The upper back of a bin tower is a window with two panes, divided by an upright in the middle. This bar closes the window at the bottom, and a second one at the top: 80 a year.

It spans two posts of 45 mm slotted aluminium profile whose inner faces are 440 mm apart. The posts' slots accept the head of an M10 button screw, slid in from above, and a 9 mm hole through each post at the bar's height lets a hex key reach it from outside. The dividing upright is the same profile and meets the bar at mid-length. It has an M10 screw in its end, whose head must be held by the bar and tightened with a 6 mm hex key from the bar's far side.

The panes are 5 mm thick and enter the bar by 12 mm. A bin guide on the upright can pass on a push of 200 N, a third of the weight of a 60 kg stack. The guide hangs down past the lower bar, so the push can come 520 mm below that bar's middle. The two bars are 940 mm apart, middle to middle.

Everything round this bar is 45 mm slotted profile, and the same section answers each need here. Its slot takes the panes' edges and also captures the upright's screw head. So the bar is a 440 mm length of 6063-T6 profile, sawn square.

Both ends of the core are tapped M10, 26 mm deep. Each takes a button screw whose head slides down the post's slot, so the bar needs no brackets that would stand in the window.

The upright's screw head ends up hidden inside the bar's slot. A 9 mm hole, drilled right through at mid-length, lets the 6 mm key reach it from the far side. Turned over, the same bar serves at the top of the window.

A push of 200 N at the guide's low end pries on the upright, and loads the lower bar at mid-span with 200 x (940 + 520) / 940 = 311 N. That gives 311 x 0.44 / 4 = 34 N m, a light load for this section.

The model, in CadQuery:

```python
"""Rear bar."""

import cadquery as cq

P = 45
SLOT_W, SLOT_LIP, SLOT_DEPTH, CORE_D = 10.2, 3, 13.5, 8.5
END_TAP, KEY_HOLE = 26, 9
WIDTH = 530
BAR_L = WIDTH - 2 * P

# Slot outline, opening towards +x
face, lip, floor = P / 2, P / 2 - SLOT_LIP, P / 2 - SLOT_DEPTH
half = [(face + 1, SLOT_W / 2), (lip, SLOT_W / 2), (lip, 10.5), (12.2, 10.5), (floor, 7.3)]
slot = cq.Workplane("XY").polyline(half + [(u, -v) for u, v in half[::-1]]).close().extrude(BAR_L)

# Bar with its core and corner cavities
part = (
    cq.Workplane("XY")
    .rect(P, P)
    .extrude(BAR_L)
    .edges("|Z")
    .fillet(3)
    .faces(">Z")
    .workplane(origin=(0, 0, 0))
    .hole(CORE_D)
    .faces(">Z")
    .workplane(origin=(0, 0, 0))
    .rarray(P - 12, P - 12, 2, 2)
    .rect(8.4, 8.4)
    .cutThruAll()
)

for turn in (0, 90, 180, 270):
    part = part.cut(slot.rotate((0, 0, 0), (0, 0, 1), turn))

# End taps
for end in ("<Z", ">Z"):
    part = part.faces(end).workplane(origin=(0, 0, 0)).hole(10, END_TAP)

# Key hole across the middle
key = cq.Workplane("XZ", origin=(0, 0, BAR_L / 2)).circle(KEY_HOLE / 2).extrude(P / 2, both=True)

result = part.cut(key)
```
